- Pulls two opposite doors shut and holds them, worked by one gloved hand with under 40 N.
- Datum: outer face and centre line of an upright end plate; heights (z) from its foot.
- Door lugs: 18.2 to 23.7 either side of centre, z 78 to 82.5, standing out 3.5. Each pushes outward with up to 20 N and needs drawing in by the last 1 mm.
- Channel in the plate: 12 wide, 14 deep. Side notches 0.6 deep at z 57 and z 51 mark shut and open.
- Pockets 3.1 deep behind the 4 mm plate, out to 8.5 each side, z 47.5 to 60.5; open through the plate up to z 51.
- Shoulder screws: Ø4, 3 mm grip, heads Ø7 and 3 high, ±10.2 from centre, z 79.2.
- Live M4 nuts, 8.1 across, centred 1.5 out, z 86 to 92, need covering. A cap overhangs at z 92.
- Damp, 50 °C.
- 10,000 a year.

One plate spans both lugs, so their outward pulls cancel in it. It is injection moulded in PC, 2.8 mm thick, with two flanges as finger grips.

The notches give a 6 mm stroke. In each gate a ramp draws the lug in 1.2 mm over 3.6 mm of rise. With 0.3 friction that takes 2 x 20 x 0.70 = 28 N, plus about 4 N for the detent. A flat follows, so the lugs cannot drive the latch back.

Two runners guide it in the channel over 34 mm, of which the lowest 14 mm are sprung and yield. With 0.15 mm play a side, the stiff 20 mm let it rack by up to 0.9°. That is 0.4 mm at the lugs, which the flat's 1.9 mm covers. Ears behind the end plate stop it tipping. The runners end in legs 1.6 mm thick and 14 mm long, whose 0.6 mm teeth click into the notches. Passing the wall bends each leg 0.45 mm: 3 x 1.6 x 0.45 / (2 x 13²) = 0.6% strain, which PC bears repeatedly.

Slots 10 mm long stop on the screws. A hood 9 mm wide inside covers the nuts.

CAD program (FreeCAD, mm):

```python
"""Latch, pushed up and locked. The end plate's outer face is at x = 59, and +x points outward; y is from its centre line, z from its foot."""

import math

import FreeCAD as App
import Part
from FreeCAD import Vector

WIDTH = 108
DRAFT = 0.6
CHANNEL_Y = 6
END_IN = 55
END_OUT = 59
END_Y = 28.2
GUIDE_Y = 17.7
HINGE_Y = 23.7
LUG_Z = 78
LATCH_Z, LATCH_TOP, LATCH_T, LATCH_TIP, FLANGE_T, STROKE = 71, 91.5, 2.8, 75, 2.5, 6
RAMP_L, RAMP_RISE, HOOD_R, SLIDE_PLAY = 3.6, 1.2, 4.5, 0.15
RUNNER_X, RUNNER_Y, LEG_T = 52, CHANNEL_Y - SLIDE_PLAY, 1.6  # two runners guide the latch in the end plate's channel; of their 34 mm, the lowest 14 are sprung
EAR_Y = 8.3
EAR_Z = 57
EAR_H = 3
TOOTH = [(-1, 0), (0, 0), (0.6, 0.75), (0.6, 1.35), (0, EAR_H), (-1, EAR_H)]  # a detent on each leg; the pair clicks in with 4 N and lets go at 8 N
SCREW_Y = 10.2
SCREW_Z = 79.2
SHOULDER_D = 4
PLUG_X = 60.5


def box(x0, x1, y0, y1):
    return [(x0, y0), (x1, y0), (x1, y1), (x0, y1)]


def outline(points, x):
    """A closed polygon of (y, z) points, square to the x axis."""
    return Part.makePolygon([Vector(x, y, z) for y, z in points + points[:1]])


def pair(points, x0, x1):
    """A polygon extruded from x0 to x1, together with its mirror image, left and right."""
    right = Part.Face(outline(points, x0)).extrude(Vector(x1 - x0, 0, 0))
    return [right, right.mirror(Vector(0, 0, 0), Vector(0, 1, 0))]


def shelf(root, tip, z0, z1):
    """A bowed flange with a rounded rim, which stands out along x."""
    start, end = Vector(root, -END_Y, z0), Vector(root, END_Y, z0)
    bow = Part.Arc(start, Vector(tip, 0, z0), end).toShape()
    flange = Part.Face(Part.Wire([bow, Part.makeLine(end, start)])).extrude(Vector(0, 0, z1 - z0))
    length = tip - root + 1
    inset = length * math.tan(math.radians(DRAFT))
    wedge = Part.makeLoft([
        outline(box(-WIDTH, WIDTH, z0, z1), root),
        outline(box(-WIDTH + inset, WIDTH - inset, z0 + inset, z1 - inset), root + length),
    ], True, True)
    flange = flange.common(wedge).Solids[0]
    rim = [e for e in flange.Edges if e.BoundBox.XLength > 1]
    return flange.makeFillet(0.9, rim)


def slot(y, z, length, width):
    """An upright slot through the latch's plate."""
    r = width / 2
    low, high = z - length / 2 + r, z + length / 2 - r
    a, b = Vector(END_OUT, y - r, low), Vector(END_OUT, y + r, low)
    c, d = Vector(END_OUT, y + r, high), Vector(END_OUT, y - r, high)
    wire = Part.Wire([
        Part.Arc(a, Vector(END_OUT, y, low - r), b).toShape(),
        Part.makeLine(b, c),
        Part.Arc(c, Vector(END_OUT, y, high + r), d).toShape(),
        Part.makeLine(d, a),
    ])
    return Part.Face(wire).extrude(Vector(LATCH_T, 0, 0))


def hood(radius, z0, z1):
    """A block with a round front, from the latch plate's back to around the nuts."""
    a, b = Vector(END_OUT, -radius, z0), Vector(PLUG_X, -radius, z0)
    c, d = Vector(PLUG_X, radius, z0), Vector(END_OUT, radius, z0)
    wire = Part.Wire([
        Part.makeLine(a, b),
        Part.Arc(b, Vector(PLUG_X + radius, 0, z0), c).toShape(),
        Part.makeLine(c, d),
        Part.makeLine(d, a),
    ])
    return Part.Face(wire).extrude(Vector(0, 0, z1 - z0))


def tooth(y, z):
    """A detent's outline."""
    return [(y + out, z + up) for out, up in TOOTH]


face, gate_top, hook_top = END_OUT + LATCH_T, LATCH_TOP - FLANGE_T, LUG_Z - 0.5 + STROKE
gate = [(GUIDE_Y, LUG_Z - 0.5), (HINGE_Y, LUG_Z - 0.5), (HINGE_Y, hook_top - RAMP_L), (HINGE_Y + RAMP_RISE, hook_top), (END_Y + 1, hook_top), (END_Y + 1, gate_top), (GUIDE_Y, gate_top)]

latch = Part.makeBox(LATCH_T, 2 * END_Y, LATCH_TOP - LATCH_Z, Vector(END_OUT, -END_Y, LATCH_Z))
latch = latch.cut(pair(gate, END_OUT, face))
latch = latch.cut([slot(y, SCREW_Z + STROKE / 2, STROKE + SHOULDER_D, SHOULDER_D + 0.4) for y in (-SCREW_Y, SCREW_Y)])
latch = latch.fuse([shelf(face, LATCH_TIP, z, z + FLANGE_T) for z in (LATCH_Z, gate_top)]).removeSplitter()

# hollow hood over the M4 nuts
latch = latch.fuse(hood(RUNNER_Y, LATCH_Z + 1, LATCH_TOP - 1)).removeSplitter()
latch = latch.cut(hood(HOOD_R, LATCH_Z + FLANGE_T, LATCH_TOP))

# runners, which end in sprung legs
leg, floor = RUNNER_Y - LEG_T, LATCH_Z + FLANGE_T
sections = []
for x in (END_OUT, RUNNER_X):
    inset = (END_OUT - x) * math.tan(math.radians(DRAFT))
    half = [
        (leg + inset, LATCH_Z + inset),
        (leg + inset, EAR_Z + inset),
        (RUNNER_Y - inset, EAR_Z + inset),
        (RUNNER_Y - inset, LATCH_TOP - 0.5 - inset),
        (HOOD_R + inset, LATCH_TOP - 0.5 - inset),
        (HOOD_R + inset, floor - inset),
    ]
    sections.append(outline(half + [(-y, z) for y, z in reversed(half)], x))
latch = latch.fuse(Part.makeLoft(sections, True, True)).removeSplitter()

# ears
latch = latch.fuse(pair(box(RUNNER_Y - 1, EAR_Y, EAR_Z, EAR_Z + EAR_H), RUNNER_X, END_IN - SLIDE_PLAY)).removeSplitter()

# detent teeth
latch = latch.fuse(pair(tooth(RUNNER_Y, EAR_Z), END_IN - SLIDE_PLAY, END_OUT)).removeSplitter()

result = latch
Part.show(result)
```
